- Holds the encoder's magnet on the end of a steel motor shaft, on its axis, facing an angle sensor.
- Datum: the shaft's end face, z = 0, pointing away from the shaft.
- Shaft: a reamed hole of 4 mm, 6.5 mm deep, with its mouth countersunk to 5 mm; the flat of the end face reaches to 9 mm.
- Magnet: disc 6 mm across and 2.5 mm thick, magnetised across its diameter. Its outer face belongs at z = 5; the sensor's board starts at z = 7.5.
- The steel shaft must not draw the magnet's field away from the sensor.
- Free room round it: 16 mm across.
- Up to 4500 rpm and about 100 °C. Any slip shifts the encoder's zero.
- 12,000 a year.

The holder has to be non-magnetic, concentric and small. It is turned in brass C360 and parted off; then the magnet's pocket is cut with the stem in a collet, so both share one axis.

The stem is 3.97 mm across, which leaves 0.03 mm in the shaft's hole for glue. It is 5 mm long in a 6.5 mm hole, so it can't bottom. The 9 mm head seats on the shaft's end face and sets the height.

The pocket is 6.05 mm across and 2.5 mm deep, so the magnet lies flush at z = 5. Below it remain 2.5 mm of brass between magnet and steel. The wall round the pocket is about 1.5 mm. Small chamfers on stem and pocket lead both parts in.

The part in build123d (millimetres):

```python
"""Magnet holder. z = 0 seats on the shaft's end; brass keeps the magnet's field off the steel."""

from build123d import *

EDGE = 0.3
STEM_PLAY = 0.03
TARGET_D, TARGET_T, TARGET_PLAY = 6, 2.5, 0.05
HOLDER_D = 9
HOLDER_L = 5
STEM_D = 4
STEM_L = 5


def outline(corners, plane=Plane.XY):
    """A face through (x, y) corners; a third number rounds that corner."""
    with BuildSketch(plane) as face:
        with BuildLine():
            Polyline(*[corner[:2] for corner in corners], close=True)
        make_face()
        for x, y, *radius in corners:
            if radius and radius[0]:
                fillet(face.vertices().sort_by_distance((x, y, 0))[0], radius[0])
    return face.sketch


def half_section(corners):
    """The half section of a round feature, through (radius, z) corners."""
    return outline(corners, Plane.XZ)


stem, pocket = (STEM_D - STEM_PLAY) / 2, (TARGET_D + TARGET_PLAY) / 2
with BuildPart() as holder:
    revolve(half_section([
        (0, -STEM_L), (stem - EDGE, -STEM_L), (stem, EDGE - STEM_L), (stem, 0), (HOLDER_D / 2, 0), (HOLDER_D / 2, HOLDER_L - EDGE),
        (HOLDER_D / 2 - EDGE, HOLDER_L), (pocket + EDGE, HOLDER_L), (pocket, HOLDER_L - EDGE), (pocket, HOLDER_L - TARGET_T), (0, HOLDER_L - TARGET_T)]))

result = holder.part
```
